Under the sheet bed of a bucket elevator's gearmotor, this part takes the ends of two of the motor's four M10 x 30 bolts, which are worked from above because a floor closes the space below. The two bolts stand 130 mm apart and pass a 2 mm lock washer, a 14 mm motor foot and the 4 mm bed, in slots 11 mm wide that let the motor slide 6 mm each way from the middle to tighten its chain; the bed's underside is flat for 81 mm on both sides of that middle. In a jam the chain pulls the motor along the slots with 50 N m / 40.6 mm = 1,230 N, 156 mm above the bed; the place is dry, and 400 are needed a year.

Nobody can hold a nut under the bed, so the part has to be the nut for both bolts and must not turn with them. A flat bar with two M10 threads 130 mm apart does that, and it slides along with the motor.

It is laser-cut from 10 mm stainless 304 and tapped. The bolts reach 30 - 2 - 14 - 4 = 10 mm into it, so they use the whole thickness, against 8.4 mm in a standard nut. In a jam the pull tries to tip the motor and lifts one bolt of each bar with about 1,230 x 156 / 130 / 2 = 738 N, which is little for an M10 thread.

The width of 20 mm leaves 4.5 mm bearing on the bed at each side of the 11 mm slot. The length of 150 mm is the most that fits: with the motor slid 6 mm, the bar's end is 81 mm from the middle, where the bed's bend begins.

CAD program (OpenSCAD, mm):

```openscad
// Motor clamp bar. It slides under the bed with the motor, whose bolts are worked from above.

$fn = 96;

clamp_bar = [150, 20, 10];
motor_feet = [130, 90];
bolt_d = 10;
eps = 0.01;

module drilled_plate(size, holes = [], d = 0, corner = 3) {
    difference() {
        linear_extrude(size[2])
            offset(r = corner)
                square([size[0] - 2 * corner, size[1] - 2 * corner], center = true);
        for (p = holes)
            translate([p[0], p[1], -eps])
                cylinder(d = d, h = size[2] + 2 * eps);
    }
}

function pair(pitch, across = false) =
    [for (s = [-1, 1]) across ? [0, s * pitch / 2] : [s * pitch / 2, 0]];

drilled_plate(clamp_bar, pair(motor_feet[0]), bolt_d);
```
